In a dosing pump, a stepper with a lead screw for a shaft drives a plunger along a slide bed. This part holds the motor to the end of that bed.

Datum: the screw's axis at the bed's end face; x points toward the bed.

- Bed end: x 25 to 35, y -32 to 24. M4 threads at (30, ±18); 3 mm pins, 5 mm proud, at (30, -27) and (30, 9).
- Motor: NEMA 17, 42.3 mm square, 22 mm pilot, four M3 threads 5.5 mm deep on a 31 mm square.
- The instrument's base lies at x = 35. The part mustn't touch it.
- Dosing pushes the motor away from the bed with 5 N; a jammed plunger raises that to 200 N.
- Under the 5 N the motor may move by 0.002 mm at most, as each motor step is only 0.005 mm.
- Indoors, dry. 400 a year.

The motor hangs 30 mm off the screws that hold the plate, so stiffness sets the thickness. I take 6 mm aluminium 6061-T6, laser cut, with its holes drilled in a jig and the surface anodised.

At 5 N the plate bends by 5 x 30³ / (3 x 69,000 x 1,008) = 0.00065 mm, about an eighth of a motor step. A jam puts 200 x 30 = 6,000 N mm on the section through the bed's screws and pins. There 40.8 mm of the width remain, which gives 25 MPa, far below yield.

Six millimetres also take the pins' full 5 mm and leave an M3 x 10 screw 4 mm of thread in the motor.

The outline is 58.5 x 56 mm and stops 0.5 mm short of the base, so that only the bed rests there. A 22.2 mm hole centres the motor's pilot, and 3.1 mm holes fit over the pins.

CAD program (CadQuery, mm):

```python
"""Pump motor plate. The motor sits against z = 0; the bed's end face, the brief's datum, is at z = 6."""

import cadquery as cq

PLATE = 6
NEMA_HOLES = 31
NEMA_PILOT = 22
UPRIGHT_T = 10
BED_X = 25
BED_Y = (-32, 24)
BED_SCREWS = ((30, -18), (30, 18))
BED_PINS = ((30, -27), (30, 9))


def drill(plate, d, spots):
    return plate.cut(cq.Workplane("XY").pushPoints(spots).circle(d / 2).extrude(PLATE))


def make_pump_motor_plate():
    x = (-24, BED_X + UPRIGHT_T - 0.5)
    plate = (
        cq.Workplane("XY")
        .box(x[1] - x[0], BED_Y[1] - BED_Y[0], PLATE, centered=False)
        .translate((x[0], BED_Y[0], 0))
        .edges("|Z")
        .fillet(2)
    )
    motor_screws = [(u * NEMA_HOLES / 2, v * NEMA_HOLES / 2) for u in (-1, 1) for v in (-1, 1)]
    plate = drill(plate, NEMA_PILOT + 0.2, [(0, 0)])
    plate = drill(plate, 3.4, motor_screws)
    plate = drill(plate, 4.5, BED_SCREWS)
    plate = drill(plate, 3.1, BED_PINS)
    return plate


result = make_pump_motor_plate()
```
